Exoskeleton drive covers share one pattern of openings, but at the knees no cable enters at the top. Close that opening against fingers and dust.

The cover's wall is 1.8 mm thick. The opening is a 12 mm hole, joined by a slot 5 mm wide to the cover's rim, 34 mm below the hole's centre. The wall leans 3° away from you as it rises from the rim. From side to side it is round and bulges toward you, with a radius of 59 mm at the rim. Behind the slot, other parts come within 0.6 mm of the wall's inner face. Behind the hole itself there is at least 10 mm of depth.

The piece goes in from outside by hand once the cover is on. It must stay put while the leg swings, and come out undamaged, from inside, when the cover is off. It is in plain view and is painted with the cover. Twenty a year, for indoor use.

Hole and slot must both be shut by one piece that snaps, so it needs a springy material and an awkward shape. Nylon powder printing gives both at twenty a year without a tool.

An 18 mm head, 1.8 mm high, covers the hole. Behind it a barb swells to 12.7 mm, 3.2 mm down, and catches the wall's inner edge. A solid barb would hardly give, so it is a ring with a 9.6 mm bore, split by a 2.6 mm slit. A 0.8 mm gap frees the ring from the head except at one side, so it closes as a spring when pushed in or pinched from inside.

Under its edge the head has a skirt, from 13 mm to 18 mm in diameter and 0.25 to 1.5 mm deep, shaped to meet the wall all round. A flat head alone keeps fingers out but not dust. The wall is round and leans, so a flat head's edge stands 0.25 mm off it at the slot and up to 1.5 mm elsewhere; the 0.8 mm gap then lies outside the wall, and dust passes through it and the ring into the cover. From 5 mm above the hole's centre the wall also rounds off into the cover's top, with a radius of 22 mm. The skirt follows that too, or it would stand 0.3 mm off at its upper edge. Its 13 mm bore leaves the ring free to spring. The barb leaves the plug 0.2 mm of play, but on a standing wearer the hole's axis is upright, with the head on top, so the plug's weight keeps the skirt on the wall.

A tongue runs from the head down to the rim. It is 4.7 mm wide in the 5 mm slot. It is as thick as the wall and follows its 3° lean, so it lies flush outside and touches nothing behind. It also keeps the plug from turning.

The part in build123d (millimetres):

```python
"""Blanking plug.

The origin is on the hole's axis, at the head's underside. Z points out of the cover, and X up, away from the rim.
BASE_RIM, COVER_TOP, NOSE_Z and cover_side count heights from 10 mm below the rim.
"""

from math import radians, tan
from build123d import *

MODULE_R = 59
BASE_RIM = 10
COVER_WALL = 1.8
COVER_DRAFT = 3
COVER_TOP = 70
COVER_EDGE = 22  # radius between the cover's wall and its top
NOSE_Z = 44
NOSE_D = 12
NOSE_RIM = 18
NOSE_SLIT = 2.6
NOSE_SLOT = 5  # width of the cover's slot, which runs from the rim to the hole
BLANK_RING_BORE = 9.6
RING_RELIEF = 0.8
SKIRT_BORE = 13  # clear of the barb's ring
LOW = (Align.CENTER, Align.CENTER, Align.MIN)


def holes(points, d, z0, z1, plane=Plane.XY):
    """Round holes in the open part, between two heights over a plane."""
    with Locations(plane.offset(z0)), Locations(*points):
        Cylinder(d / 2, z1 - z0, align=LOW, mode=Mode.SUBTRACT)


def half_section(points):
    """The section of a round piece, from (diameter, z) corners."""
    with BuildSketch(Plane.XZ) as section:
        Polygon(*[(d / 2, z) for d, z in points], align=None)
    return section.sketch


def cover_side(z):
    """The cover's outer half width at a height."""
    return MODULE_R - (z - BASE_RIM) * tan(radians(COVER_DRAFT))


NOSE_Y = cover_side(NOSE_Z - NOSE_RIM / 2) + 0.25


def slot_tongue():
    """Fills the cover's slot flush, from the head down to the rim."""
    face = [(z - NOSE_Z, cover_side(z) - NOSE_Y) for z in (BASE_RIM, NOSE_Z - NOSE_D / 2 + 1)]
    with BuildPart() as tongue:
        with BuildSketch(Plane.XZ):
            Polygon(*[(x, z - COVER_WALL) for x, z in face], *face[::-1], align=None)
        extrude(amount=NOSE_SLOT / 2 - 0.15, both=True)
    return tongue.part


def free_barb(bore):
    """Leaves of the open part's barb a split ring that hangs on the head at one side only, so that it springs."""
    holes([(0, 0)], bore, -6, 0)
    with Locations((-NOSE_D / 4, 0)):
        Box(NOSE_D, NOSE_RIM, RING_RELIEF, align=(Align.MIN, Align.CENTER, Align.MAX), mode=Mode.SUBTRACT)


def barb(hole):
    """The shank of a fitting that snaps into the cover's wall."""
    return [(hole - 0.5, -6), (hole + 0.7, -3.2), (hole - 0.1, -3.2), (hole - 0.1, 0)]


def turned(*points):
    with BuildPart() as body:
        revolve(half_section(points), Axis.Z)
    return body.part


def cover_end():
    """The cover's round end as a solid block, to shape the skirt."""
    top, rim = COVER_TOP - NOSE_Z, BASE_RIM - NOSE_Z
    with BuildPart() as end:
        with BuildSketch(Plane.XY.offset(-NOSE_Y)) as half:
            Polygon((rim, 0), (top, 0), (top, cover_side(COVER_TOP)), (rim, cover_side(BASE_RIM)), align=None)
            fillet(half.vertices().group_by(Axis.X)[-1].sort_by(Axis.Y)[-1], COVER_EDGE)
        revolve(axis=Axis((0, 0, -NOSE_Y), (1, 0, 0)))
        # Open at the slot, so that the skirt runs down into the tongue
        Box(NOSE_RIM, NOSE_SLOT - 1, NOSE_RIM, align=(Align.MAX, Align.CENTER, Align.CENTER), mode=Mode.SUBTRACT)
    return end.part


def head_skirt():
    """Fills the gap between the head's edge and the cover's wall."""
    with BuildPart() as skirt:
        add(turned((SKIRT_BORE, -COVER_WALL), (NOSE_RIM, -COVER_WALL), (NOSE_RIM, 0), (SKIRT_BORE, 0)))
        add(cover_end(), mode=Mode.SUBTRACT)
    return skirt.part


with BuildPart() as plug:
    add(turned((0, -6), *barb(NOSE_D), (NOSE_RIM, 0), (NOSE_RIM - 2, 1.2), (0, 1.8)))
    Box(NOSE_D, NOSE_SLIT, 6, align=(Align.MIN, Align.CENTER, Align.MAX), mode=Mode.SUBTRACT)
    free_barb(BLANK_RING_BORE)
    add(head_skirt())  # after the barb's cuts, which would notch it
    add(slot_tongue())

result = plug.part
```
